The riser is the upright backing pipe of an oil diffusion pump: it takes gas from a sloping side arm up to a hose flange and houses a hanging oil baffle. Measured from the pump's base, the flange's 60.5 mm socket ends at 236 mm; the arm is a cone of 2 mm sheet that falls 9° toward the pump, widens by 6° a side, and is drawn round a 56.3 mm sphere centred on the riser's axis at 135 mm; the baffle's three 55 mm plates, each cut off straight at one side, hang on a rod that ends at 175 mm. A 10 mm copper water tube is brazed round the outside between about 150 and 213 mm, with a 6 mm stay plate welded on at its outlet. Inside are vacuum and silicone oil vapour, outside is 1 bar, and the yearly need is 300.

A straight round pipe serves the flange, the baffle and the wound water tube alike, so I saw it from stock 60.3 x 2 mm tube in 304 stainless. It enters the flange's socket with 0.1 mm a side for the weld. Its 56.3 mm bore leaves 0.65 mm round the baffle plates, so little vapour slips past their round edges.

The bore also fits the sphere inside the arm's cone. Two such shapes meet in a flat plane, so the lower end is one saw cut, 40.6° off square, with no saddle to profile.

The pipe is 124 mm long on its outer side and 72 mm on the side toward the pump. The short side ends at 164 mm, 11 mm below the baffle's rod, so all three plates hang in full round pipe.

Outside pressure gives 0.1 x 30/2 = 1.5 MPa, which the 2 mm wall carries easily.

CAD program (CadQuery, mm):

```python
"""Foreline riser. The origin is on its axis, 135 mm above the pump's base; the pump lies toward +Y."""

from math import cos, radians, sin, tan
import cadquery as cq

SEAT = 3
VG50 = dict(d=120, t=10, pcd=100, holes=4, hole=10, groove=(70, 80, 3))
FORE_TOP = 243
KNEE_Z = 135
RISER_D, ARM_SLOPE, ARM_TAPER = 60.3, 9, 6
RISER_T = 2
FORE_Z = FORE_TOP - VG50["t"]
RISER_H = FORE_Z + SEAT - KNEE_Z
ARM = cq.Vector(0, cos(radians(ARM_SLOPE)), -sin(radians(ARM_SLOPE)))
MITRE_WAY = cq.Vector(0, 0, 1) - ARM * (1 / cos(radians(ARM_TAPER)))
MITRE = cq.Plane(
    origin=(0, 0, RISER_D / 2 * tan(radians(ARM_TAPER)) / MITRE_WAY.z),
    xDir=(1, 0, 0),
    normal=MITRE_WAY.toTuple(),
)

below_mitre = cq.Workplane(MITRE).rect(4 * RISER_D, 4 * RISER_D).extrude(-2 * RISER_D)

result = (
    cq.Workplane("XY", origin=(0, 0, -RISER_D))
    .circle(RISER_D / 2)
    .circle(RISER_D / 2 - RISER_T)
    .extrude(RISER_D + RISER_H)
    .cut(below_mitre)
)
```
